The striking edge of a combat robot's drum must bite into aluminium, plastic and steel at about 24 m/s and be changed between bouts; with two on each drum, 800 a year are needed. It sits on the trailing side of an aluminium lug, on a flat 16.5 mm wide that runs parallel to the drum's axis and 9 mm from it; measured outward along that flat from the foot of the perpendicular to the axis, a shelf lies at 13.9 mm with a 1.5 mm root radius, two 8-32 screws at 18 mm, 8.5 mm apart, and the lug's end at 21.5 mm. The drum can reach 9,240 rpm, and no point may pass a radius of 30 mm.

Soft steel would round over after a few hits, and a fully hard one would chip. Wear plate at 450 HB lies between and comes ready hardened, so a 5 mm block is simply laser-cut, bevelled at both ends, drilled in a jig and blackened.

It stands 5 mm past the lug, so steel, not aluminium, meets the opponent first. Its end slopes back by 2.8 mm over the 5 mm thickness, so the leading edge turns at 28 mm radius, 2 mm inside the limit, and the trailing corner follows at 27.5 mm. A square end at 24.1 mm along the flat would turn its corner 2.1 mm further out than its edge; it would only rub on an opponent that closes at less than about 0.7 m/s, and the edge wouldn't bite. Sloped at that length, the edge would still turn at 25.7 mm, inside the screw heads at 26.2 mm. The tip therefore stands at 26.5 mm.

The foot stops 0.3 mm above the shelf, so the tooth beds on its flat and not on two faces at once. A 1.2 mm bevel on the heel clears the root radius. At 5.8 g and top speed it pulls outward with about 125 N, which the clamped joint holds. The pair weighs 1.3 g more than with square ends at 24.1 mm, and that counts toward the robot's weight limit.

A blow pushes it off the flat toward the screw heads. With levers of 11.1 and 2.6 mm about the heel, some 280 N at the tip overcomes two screws preloaded to 600 N each; with the tip at 24.1 mm it would take some 360 N. In return, the heads stay out of the blow.

The part in build123d (millimetres):

```python
"""Tooth."""

from build123d import *

CLEAR_8 = 4.4
DRUM_W = 16.5
SHELF = 13.9
ROOT_R = 1.5  # between seat and shelf, where the lug's neck is 3.2 thick
DRUM_SCREW_R, DRUM_SCREW_PITCH = 18, 8.5
DRUM_SCREW_Z = [(DRUM_W + side * DRUM_SCREW_PITCH) / 2 for side in (-1, 1)]
TOOTH_T, TOOTH_FOOT, TOOTH_TIP = 5, SHELF + 0.3, 26.5
TOOTH_SLOPE = 2.8  # the end falls back by this, so that the edge turns further out than the corner behind it
TOOTH_HEEL = SHELF + ROOT_R - TOOTH_FOOT  # the bevel that clears the root

with BuildPart() as tooth:
    with BuildSketch():
        with Locations((TOOTH_FOOT, 0)):
            Rectangle(TOOTH_TIP - TOOTH_FOOT, DRUM_W, align=Align.MIN)
        with Locations(*[(DRUM_SCREW_R, z) for z in DRUM_SCREW_Z]):
            Circle(CLEAR_8 / 2, mode=Mode.SUBTRACT)
    extrude(amount=TOOTH_T)
    chamfer(tooth.edges().filter_by(Axis.Y).group_by(Axis.X)[0].sort_by(Axis.Z)[0], TOOTH_HEEL)
    with BuildSketch(Plane.XZ):  # the sloping end
        Polygon((TOOTH_TIP, 0), (TOOTH_TIP, TOOTH_T), (TOOTH_TIP - TOOTH_SLOPE, TOOTH_T), align=None)
    extrude(amount=DRUM_W, both=True, mode=Mode.SUBTRACT)

result = tooth.part
```
